Design the left wall of a cassette for 25 film frames. Datum: table, centre plane, mid-depth (y, rearward). Envelope: 276 deep, 205 high, outer face 144 from centre.

- Frames: 276 across flats, 1.2 thick, entering from the front; undersides at 12.5, then every 6.3; 1 mm side clearance.
- Top plate: end at 131.4 from centre; M4 threads at y ±29, height 198.5.
- Two foot bars, 16 × 6: ends at 132.4; y −16 and 120, height 6.5; M3 threads at ±4.
- Rear stop, 12 × 12 × 162 upright: outer face at 139, y 78, mid-height 90; M3 threads at ±60.
- Cover, 2 thick: edge at 138.25, underside at 181.5; held down at y ±118.
- Identical cassettes stack, located at y 12.

Loads: 130 N lifting at the top plate; 83 N from cassettes above. Rinsed in water. 2,000 a year.

The section is constant from front to rear, so the wall is a 6063-T6 extrusion, sawn and then milled where accuracy matters. Grooves 4.8 mm high leave 1.5 mm ribs at the 6.3 mm pitch. They are 7.6 mm deep, with bottoms 139 mm from centre for the 1 mm clearance, and a 5 mm web behind.

At the front the ribs taper over 6 mm and have 0.6 mm bevels, which steer a frame in. A wider channel above takes the cover. M3 screws threaded through its roof press the cover down.

The bars sit in a housing 1 mm deep, the stop in a 12.4 mm wide pocket cut through the ribs. All side screw heads sink below the outer face, which is already at the envelope. For stacking, the top edge has a 5 mm hole for a pin and the foot a 6 mm socket, 7 mm deep. Anodising suits the rinsing.

CAD program (CadQuery, mm):

```python
"""Left plate."""

import cadquery as cq

DEPTH = 276
HEIGHT = 205
EDGE_R = 0.5  # inner top corner
SLOTS, PITCH, FIRST_SLOT = 25, 6.3, 12.5
GROOVE_W, GROOVE_DEEP, WEB = 4.8, 7.6, 5
SIDE_T = GROOVE_DEEP + WEB
LEDGE_Z, RIM_Z = 181.5, 193  # floor and roof of the cover's channel
SHOULDER_R, FOOT_R = 2, 1
LEAD_IN = 6
RIB_BEVEL = 0.6  # on both edges of each rib's end, to steer a frame up or down
CLEAR_D = {3: 3.4, 4: 4.5}
SINK_D, SINK_DEEP = {3: 6, 4: 8}, {3: 3.2, 4: 4.5}
TOP_H = 11
PAD_Y = 29
BAR_Z = 6.5
BAR_YS = (-16, 120)
HOUSING_W, HOUSING_DEEP = 6.4, 1
BAR_SCREW_PITCH = 8
STOP_Y = 78
STOP_Z = 90
STOP_SCREW_PITCH = 120
SEAT_W, SEAT_L, SEAT_R = 12.4, 169, 3.5
CLAMP_X = 4.2
CLAMP_SINK = 6.5
CLAMP_YS_LEFT = (-118, 118)
PIN_D = 5
PIN_SUNK = 6.5
PIN_Y = 12
SOCKET_D, SOCKET_DEEP = 6, 7  # takes the pin of the cassette below
TOP_SCREWS = [(s * PAD_Y, RIM_Z + TOP_H / 2) for s in (-1, 1)]
BAR_SCREWS = [(y + s * BAR_SCREW_PITCH / 2, BAR_Z) for y in BAR_YS for s in (-1, 1)]
STOP_SCREWS = [(STOP_Y, STOP_Z + s * STOP_SCREW_PITCH / 2) for s in (-1, 1)]


def side_extrusion():
    """The side plates' extrusion."""
    grooves = (
        cq.Workplane("XZ")
        .pushPoints([(0, FIRST_SLOT + i * PITCH) for i in range(SLOTS)])
        .rect(GROOVE_DEEP, GROOVE_W, centered=False)
        .extrude(DEPTH / 2, both=True)
    )
    channel = (
        cq.Workplane("XZ", origin=(0, 0, LEDGE_Z))
        .rect(GROOVE_DEEP, RIM_Z - LEDGE_Z, centered=False)
        .extrude(DEPTH / 2, both=True)
    )
    return (
        cq.Workplane("XY")
        .box(SIDE_T, DEPTH, HEIGHT, centered=(False, True, False))
        .edges("|Y and >Z and >X").fillet(SHOULDER_R)
        .edges("|Y and >Z and <X").fillet(EDGE_R)
        .edges("|Y and <Z").fillet(FOOT_R)
        .cut(grooves)
        .cut(channel)
    )


def side_plate(clamp_ys):
    """What both side plates share, right-handed: x runs outward from the rib tips."""
    lead_in = (
        cq.Workplane("XY", origin=(0, -DEPTH / 2, 0))
        .polyline([(0, 0), (LEAD_IN, 0), (0, LEAD_IN)])
        .close()
        .extrude(HEIGHT)
    )
    plate = (
        side_extrusion()
        .cut(lead_in)
        .edges(cq.selectors.ParallelDirSelector(cq.Vector(1, -1, 0)))
        .filter(lambda e: BAR_Z < e.Center().z < FIRST_SLOT + SLOTS * PITCH)
        .chamfer(RIB_BEVEL)
    )

    housing = (
        cq.Workplane("YZ").center(0, BAR_Z).rect(DEPTH, HOUSING_W).extrude(HOUSING_DEEP)
    )
    seat = (
        cq.Workplane("YZ")
        .center(STOP_Y, STOP_Z)
        .rect(SEAT_W, SEAT_L)
        .extrude(GROOVE_DEEP)
        .edges("|X")
        .fillet(SEAT_R)
    )
    plate = plate.cut(housing).cut(seat)

    outside = cq.Workplane("YZ", origin=(SIDE_T, 0, 0))
    for size, places in ((4, TOP_SCREWS), (3, BAR_SCREWS + STOP_SCREWS)):
        plate = (
            plate.copyWorkplane(outside)
            .pushPoints(places)
            .cboreHole(CLEAR_D[size], SINK_D[size], SINK_DEEP[size])
        )

    top = cq.Workplane("XY", origin=(0, 0, HEIGHT))
    plate = (
        plate.copyWorkplane(top)
        .pushPoints([(CLAMP_X, y) for y in clamp_ys])
        .cboreHole(3, SINK_D[3], CLAMP_SINK, HEIGHT - RIM_Z)
        .copyWorkplane(top)
        .pushPoints([(SIDE_T / 2, PIN_Y)])
        .hole(PIN_D, PIN_SUNK)
    )
    socket = (
        cq.Workplane("XY")
        .center(SIDE_T / 2, PIN_Y)
        .circle(SOCKET_D / 2)
        .extrude(SOCKET_DEEP)
    )
    return plate.cut(socket)


result = side_plate(CLAMP_YS_LEFT).mirror("YZ")
```
